- A track is tensioned by a nut on a fixed M16 rod, which pushes the idler's fork forward. This piece takes the nut's push into the fork.
- Two level fork ribs of 5 mm S235 are its only supports: the top of the lower one is the datum, and the underside of the upper one is 59 mm above it.
- The rod runs fore and aft, 31 mm above the datum and 36 mm in from the ribs' outer edge line. The ribs reach 56 mm in from that line.
- A nut of 24 mm across flats bears on the rear face, a locknut on the front.
- Push: up to 10 kN when the mower reverses at full torque.
- Wet soil and stones.
- Quantity: 240 a year.

Ten kilonewtons have to cross a 59 mm gap with a rod hole in the middle, so bending at the hole decides the thickness.

I use a plain rectangle of S355, 59 × 38 mm and 12 mm thick, laser-cut and welded to both ribs. The ribs are too thin to hold its ends fixed: that would take 10,000 × 59 / 8 = 74 N·m at each end, and so 74,000 / (56 × 5² / 6) = 317 MPa in a rib. I therefore count the ends as free, and the moment is 10,000 × 59 / 4 = 148 N·m. Beside the hole 20.5 mm of width remains, which gives 148,000 / (20.5 × 12² / 6) = 301 MPa. That is 28% over the 235 MPa yield of S235, the ribs' steel, in which the plate would yield at full push. S355 yields only at 355 MPa, 18% above the stress, so the plate can stay 12 mm thick.

The 38 mm width leaves 5 mm beyond the nut's corners and fits on the ribs. The 17.5 mm hole gives the rod 0.75 mm all round for welding error. It sits 1.5 mm above the plate's middle, where the rod is.

The part in CadQuery (millimetres):

```python
"""Tension seat, cut from S355, drawn flat: x points up and z forward. The origin is the plate's middle, 29.5 mm above the lower rib."""

import cadquery as cq

CLEAR = {3: 3.4, 4: 4.5, 5: 5.5, 6: 6.6, 8: 9, 10: 11, 12: 13.5, 14: 15.5, 16: 17.5}  # clearance holes
FORK_BACK_T = 12
FORK_RIB_T = 5
FORK_RIB_Z = (112, 176)
TENSION_Z = 148


def make_tension_seat():
    return (
        cq.Workplane("XY")
        .rect(FORK_RIB_Z[1] - FORK_RIB_Z[0] - FORK_RIB_T, 38)
        .moveTo(TENSION_Z - (sum(FORK_RIB_Z) + FORK_RIB_T) / 2, 0)
        .circle(CLEAR[16] / 2)
        .extrude(FORK_BACK_T / 2, both=True)
    )


result = make_tension_seat()
```
